In a separable motor connection the earth has to touch before any live contact. This is the fixed earth contact on the tool side, one a product, 200 a year. Datum: front face of its plastic block.

- Block 9 mm thick, through hole 3.2 mm; pin fitted from the front, wire soldered on beforehand (2.1 mm² stranded).
- Coupled, the opposite block's face is 0.7 above the datum. Its 5.5 mm hole holds a spring plunger, 3.8 mm across, resting 2.7 above the datum, with 4 mm of travel, of which at least 1 must stay unused.
- Halves may be 0.42 mm out of line.
- Live pins end 4.7 above the datum. Earth must lead by at least 0.5.
- Live pins sit in 5 mm counterbores, 8.2 from this axis; keep 3 mm of flat face to them.
- The plunger pushes with up to 5 N. Rated 13 A.

Height is the size that matters. At 5.3 mm the pin leads the live ones by 0.6 mm and pushes the plunger in by 5.3 - 2.7 = 2.6 mm, which leaves 1.4 mm of its travel.

A collar carries the plunger's push into the block and sets the height during pressing. Only 0.7 mm separates the coupled faces, so it is 0.5 mm thick. At 5 mm across it keeps 8.2 - 2.5 - 2.5 = 3.2 mm to the live counterbores.

The 4 mm tip has 0.75 mm around it in the opposite hole, more than the misalignment, and a 0.4 mm edge radius.

Below the collar, a 3.24 mm stem presses into the 3.2 mm hole, with a 3.28 mm barb and an undercut behind which the plastic closes. The 3 mm tail stands 4.5 mm out and has a 2.3 × 3.5 solder cup. All of it is turned from C360 bar and gilt.

CAD program (CadQuery, mm):

```python
"""Power earth pin."""

import cadquery as cq

MASTER_BLOCK_FACE = 5.3
TOOL_BLOCK_FACE = -5.5
recess = 2
tip, tip_round, collar, shank, tail, cup = 4, 0.4, 5, 3.2, 3, 2.3
TOOL_BLOCK_LENGTH = 9
PRESS = 0.04
BARB = 0.08
UNDERCUT = 0.2
UNDERCUT_WIDTH = 1.1
LEAD_IN = 0.8
STROKE = 2
EARTH_LEAD = 0.6
COLLAR, TAIL_OUT, CUP_DEPTH = 0.5, 4.5, 3.5
COUPLED_GAP = 0.5  # between the mating faces when the changer is locked


def stem(length):
    """A contact below its shoulder: solder tail, press fit, barb, and the undercut into which the block's plastic springs back."""
    d, root = shank + PRESS, shank - UNDERCUT
    return [(0, -length - TAIL_OUT), (tail, -length - TAIL_OUT), (tail, -length), (d, LEAD_IN - length),
            (d, -UNDERCUT_WIDTH - LEAD_IN), (shank + BARB, -UNDERCUT_WIDTH), (root, -UNDERCUT_WIDTH), (root, 0)]


height = COUPLED_GAP - TOOL_BLOCK_FACE - MASTER_BLOCK_FACE + recess + STROKE + EARTH_LEAD

# (diameter, z) points
profile = [*stem(TOOL_BLOCK_LENGTH), (collar, 0), (collar, COLLAR), (tip, COLLAR), (tip, height), (0, height)]

pin = (
    cq.Workplane("XZ")
    .polyline([(d / 2, z) for d, z in profile])
    .close()
    .revolve(360, (0, 0), (0, 1))
    .faces(">Z").edges().fillet(tip_round)
    .faces("<Z").workplane(centerOption="CenterOfMass").hole(cup, CUP_DEPTH)
)

result = pin
```
